Behind a vacuum pump's frame sit its motor and mains parts; this cowl encloses them. Origin on the shaft axis at the frame's rear face, z rearward, y up, mm.
- Frame: 121 x 142 outline, M3 at (±51, ±61). Each side has a recess 3.2 deep and 111 high at the rear face, running 48 forward at its top and bottom and 29 at mid height, to be filled flush.
- Motor: 90 diameter, ending at z = 144, its last 5 tapering to 80. Its flange, 90 square, lies from z = 24 to 31.5; behind it four M5 screw heads on a 104 circle, at 45 degrees, reach z = 36.5. It draws air at its end and blows it out along its body.
- Capacitor: 30 diameter, about 80 long with tabs, at (-22, -62).
- Base plate below: top at y = -87.
- Snap-in mains inlet, cut-out 27 x 31, facing rearward; snap-in hour meter, cut-out 34 x 24, on one side.
- Live parts inside: no opening for a 12 mm finger, and flame-retardant.
- 5,000 a year.

Live parts and a shape with vents, snap-in cut-outs and wells point to moulded, flame-retardant PC-ABS with a 3 mm wall, 1.8 mm round the screw wells. The mould opens along the shaft; slides form the top vents and the meter's window.

Behind the frame the cowl is 150 mm long, which leaves 3 mm between the motor's end and the inner wall. It starts as high as the frame and then draws in round the motor. Eight rows of slots in the end let air in, and eight in the roof let it out. All are 6.3 mm wide.

A sump 90 mm wide hangs below the motor for capacitor and wiring. It ends at y = -86.4, 0.6 mm above the base plate. Ribs with 8.5 mm between them guard its open front under the frame. The mains inlet sits in a recess 4 mm deep. Inside the cowl, a sharp upper edge on the recess would come within 0.2 mm of the motor's tapered end, less than a moulding this long varies, so the cowl could bear on the motor. That edge therefore has a chamfer at 45 degrees to the shaft, starting 2 mm below it on the recess's flat floor, which leaves 1.6 mm of air and 2.3 mm of wall. Two ears fill the frame's side recesses with a 0.4 mm seam, and wells let short M3 screws reach the frame.

CAD program (FreeCAD, mm):

```python
"""Rear cowl.

The origin is on the shaft axis, 117 mm ahead of the frame's rear face.
Z runs forward and y up, so x and z are both reversed from the brief's.
"""

import math
import FreeCAD as App
import Part
from FreeCAD import Vector

CLEARANCE = {3: 3.4, 4: 4.5, 5: 5.5}


def corners(x, y):
    return [(x, y), (-x, y), (-x, -y), (x, -y)]


def polar(radius, angle):
    return radius * math.cos(math.radians(angle)), radius * math.sin(math.radians(angle))


def circle_of(radius, count, start):
    return [polar(radius, start + 360 * k / count) for k in range(count)]


def slope(angle):
    return math.tan(math.radians(angle))


FRAME_W = 125
FRAME_H = 146
FRAME_R = 9
FRAME_Z = -117
DRAFT = 1
BACK_X, BACK_Y, BACK_R = (size + FRAME_Z * slope(DRAFT) for size in (FRAME_W / 2, FRAME_H / 2, FRAME_R))
EAR_ROOT_Y = 55
EAR_TIP = (-65.5, 53)
EAR_WAIST_Z = -88
MOTOR_SCREWS = circle_of(52, 4, 45)
WALL, SLOT_W, SLOT_PITCH, SLOT_MIDDLE, SLOT_INNER = 3, 6.3, 9.15, 26, 18.7
FRONT_Z = 91
REAR_SCREWS = corners(51, 61)
END_Z, REAR_DRAFT, SHOULDER, WAIST_Y, END_R = FRONT_Z - 358, 1.7, (-132, -156), (55, -40.5), (22, 25)
SUMP_X, SUMP_Y = 45, -86.4
MAINS_Y, MAINS_Z, MAINS_CUT = -62, END_Z + 4, (27, 31)
METER_Y, METER_Z, METER_CUT = -65.5, -178, (34, 24)
METER = App.Placement(
    Vector(-SUMP_X + (FRAME_Z - METER_Z) * slope(REAR_DRAFT), METER_Y, METER_Z),
    App.Rotation(Vector(0, 1, 0), -90 - REAR_DRAFT),
)


def outline(half, bottom, top, r_top, r_bottom, z):
    """A rounded rectangle, symmetrical about x = 0, as a wire."""
    arcs = []
    for x, y, r, start in (
        (half - r_bottom, bottom + r_bottom, r_bottom, -90),
        (half - r_top, top - r_top, r_top, 0),
        (r_top - half, top - r_top, r_top, 90),
        (r_bottom - half, bottom + r_bottom, r_bottom, 180),
    ):
        arcs.append([Vector(x, y, z) + Vector(*polar(r, start + turn), 0) for turn in (0, 45, 90)])
    edges = []
    for arc, following in zip(arcs, arcs[1:] + arcs[:1]):
        edges.append(Part.Arc(*arc).toShape())
        edges.append(Part.LineSegment(arc[2], following[0]).toShape())
    return Part.Wire(edges)


def tapered(half, bottom, top, r, z, depth, angle):
    """A rounded rectangle extruded downward from z, narrowing by the angle."""
    d = depth * slope(angle)
    return Part.makeLoft([
        outline(half, bottom, top, r, r, z),
        outline(half - d, bottom + d, top - d, r - d, r - d, z - depth),
    ], True, True)


def ears():
    """The rear cowl's two ears, flush with the frame's sides."""
    side = App.Placement(Vector(FRAME_W / 2, 0, 0), App.Rotation(Vector(0, 1, 0), DRAFT - 90))
    tip_z, tip_y = EAR_TIP
    root = Vector(FRAME_Z / math.cos(math.radians(DRAFT)), EAR_ROOT_Y, 0)
    waist = Vector(EAR_WAIST_Z, 0, 0)
    depth = tip_z - EAR_WAIST_Z
    radius = (tip_y ** 2 + depth ** 2) / (2 * depth)
    centre = waist + Vector(radius, 0, 0)

    # the tip's rounding touches the straight side and the waist's arc
    r = 3
    along = Vector(tip_z, tip_y, 0) - root
    along.normalize()
    inward = Vector(along.y, -along.x, 0)
    start = root + inward * r
    w = start - centre
    reach = -w.dot(along) - math.sqrt(w.dot(along) ** 2 - w.dot(w) + (radius + r) ** 2)
    middle = start + along * reach
    on_side = middle - inward * r
    on_arc = centre + (middle - centre) * (radius / (radius + r))
    outward = (on_side - middle) + (on_arc - middle)
    outward.normalize()
    tip = middle + outward * r

    def other(p):
        return Vector(p.x, -p.y, 0)

    wire = Part.Wire([
        Part.LineSegment(on_side, root).toShape(),
        Part.LineSegment(root, other(root)).toShape(),
        Part.LineSegment(other(root), other(on_side)).toShape(),
        Part.Arc(other(on_side), other(tip), other(on_arc)).toShape(),
        Part.Arc(other(on_arc), waist, on_arc).toShape(),
        Part.Arc(on_arc, tip, on_side).toShape(),
    ])
    ear = Part.Face(wire).transformed(side.toMatrix()).extrude(Vector(-WALL, 0, 0))
    return [ear, ear.mirror(Vector(0, 0, 0), Vector(1, 0, 0))]


def slot(x, y, length, depth, taper):
    """A slot extruded upward from z = 0, narrowing by the taper."""
    c = (length - SLOT_W) / 2
    wires = []
    for z in (0, depth):
        r = SLOT_W / 2 - z * slope(taper)
        a, b = Vector(x - c, y - r, z), Vector(x + c, y - r, z)
        d, e = Vector(x + c, y + r, z), Vector(x - c, y + r, z)
        wires.append(Part.Wire([
            Part.LineSegment(a, b).toShape(),
            Part.Arc(b, Vector(x + c + r, y, z), d).toShape(),
            Part.LineSegment(d, e).toShape(),
            Part.Arc(e, Vector(x - c - r, y, z), a).toShape(),
        ]))
    return Part.makeLoft(wires, True, True)


def grille(first, reaches, depth, taper, place):
    """Rows of three slots, downward from first; reaches are the outer ends of each row."""
    slots = []
    for row, reach in enumerate(reaches):
        y, x = first - row * SLOT_PITCH, (reach + SLOT_INNER) / 2
        slots.append(slot(0, y, SLOT_MIDDLE, depth, taper))
        slots.append(slot(-x, y, reach - SLOT_INNER, depth, taper))
        slots.append(slot(x, y, reach - SLOT_INNER, depth, taper))
    return [s.transformed(place.toMatrix()) for s in slots]


def wells(places, d, floor, way, length):
    """Drafted screw wells, widening away from their floor."""
    return [
        Part.makeCone(d / 2, d / 2 + length * slope(DRAFT), length, Vector(x, y, floor), Vector(0, 0, way))
        for x, y in places
    ]


def rear_section(z, blend, radii, inset):
    """Across the motor hood: blend runs from 0, as high as the frame, to 1, close round the motor."""
    lean = (FRAME_Z - z) * slope(REAR_DRAFT) + inset
    waist_lean = (SHOULDER[1] - z) * slope(REAR_DRAFT) + inset
    top, bottom = (way * ((1 - blend) * (BACK_Y - lean) + blend * (abs(y) - waist_lean)) for way, y in zip((1, -1), WAIST_Y))
    return outline(BACK_X - lean, bottom, top, radii[0] - inset, radii[1] - inset, z)


def rear_body(inset):
    """The rear cowl as a solid; inset by the wall, the room inside it."""
    start, end = (z + 0.6 * inset for z in SHOULDER)
    tight = BACK_R, BACK_R
    floor = END_Z + inset

    # holds the electrics
    low = SUMP_Y + inset
    sump = tapered(SUMP_X - inset, low, low + 80, 8 - inset, FRAME_Z, FRAME_Z - floor, REAR_DRAFT)
    sump = sump.makeFillet(2 - inset / 2, [e for e in sump.Edges if e.CenterOfMass.z < floor + 0.01])
    if inset:  # ribs keep fingers out of the gap under the frame
        ribs = []
        for k in range(-3, 4):
            wires = []
            for z in (FRAME_Z, END_Z):
                grow = (FRAME_Z - z) * slope(0.5)
                points = [Vector(10 * k + x, low + y, z) for x, y in corners(1.5 / 2 + grow, 9 / 2 + grow)]
                wires.append(Part.makePolygon(points + points[:1]))
            ribs.append(Part.makeLoft(wires, True, True))
        sump = sump.cut(ribs)

    hood = Part.makeLoft([rear_section(end, 1, tight, inset), rear_section(floor, 1, END_R, inset)], True, True)
    hood = hood.makeFillet(4 - inset, [e for e in hood.Edges if e.CenterOfMass.z < floor + 0.01])
    shoulder = Part.makeLoft(
        [rear_section(start + (end - start) * t, t * t * (3 - 2 * t), tight, inset) for t in (k / 8 for k in range(9))],
        True, False, False, 8,
    )
    collar = Part.makeLoft([rear_section(FRAME_Z, 0, tight, inset), rear_section(start, 0, tight, inset)], True, True)
    parts = [shoulder, collar, sump]
    if inset:  # room for the lower motor screws' heads
        parts += wells(MOTOR_SCREWS[2:], 10.5, SHOULDER[1], 1, 12)
    body = hood.multiFuse(parts).removeSplitter()

    cuts = wells(REAR_SCREWS, 6.5 + 1.2 * inset, FRAME_Z - WALL + inset, -1, 40)
    # recess for the mains inlet
    half_x, half_y = (33 + 1.5 * inset) / 2, (57 + 1.5 * inset) / 2
    middle = MAINS_Y - 10
    recess = tapered(half_x, middle - half_y, middle + half_y, 4 + inset / 2, MAINS_Z + inset, 5, -20)
    if inset:  # a chamfer, 2 mm along the recess's floor, clears the motor's tapered end
        points = [Vector(-25, middle + half_y + y, MAINS_Z + inset + z) for y, z in ((-3, 1), (3, -5), (3, 1))]
        recess = recess.cut(Part.Face(Part.makePolygon(points + points[:1])).extrude(Vector(50, 0, 0)))
    cuts.append(recess)
    return body.cut(cuts)


def opening(size, place):
    """A box through the wall, centred on its place."""
    x, y = size
    z = 2 * WALL + 1
    return Part.makeBox(x, y, z, Vector(-x / 2, -y / 2, -z / 2)).transformed(place.toMatrix())


def rear_skin():
    """The rear cowl's outside, with its openings sunk past the wall."""
    back = App.Placement(Vector(0, 0, END_Z), App.Rotation())
    roof = App.Placement(Vector(0, WAIST_Y[0], 0), App.Rotation(Vector(1, 0, 0), 90))
    cuts = grille(40, [35, *[45] * 6, 35], WALL + 0.5, 3, back)
    cuts += grille(-166, [48, 47, 46, 44.5, 42.5, 40.5, 38, 35.5], 7, 2, roof)
    cuts += [Part.makeCylinder(CLEARANCE[3] / 2, WALL, Vector(x, y, FRAME_Z - WALL)) for x, y in REAR_SCREWS]
    cuts.append(opening(MAINS_CUT, App.Placement(Vector(0, MAINS_Y, MAINS_Z), App.Rotation())))
    cuts.append(opening(METER_CUT, METER))
    return rear_body(0).cut(cuts)


cowl = rear_skin().cut(rear_body(WALL))
cowl = cowl.multiFuse(ears()).removeSplitter()

result = cowl
Part.show(result)
```
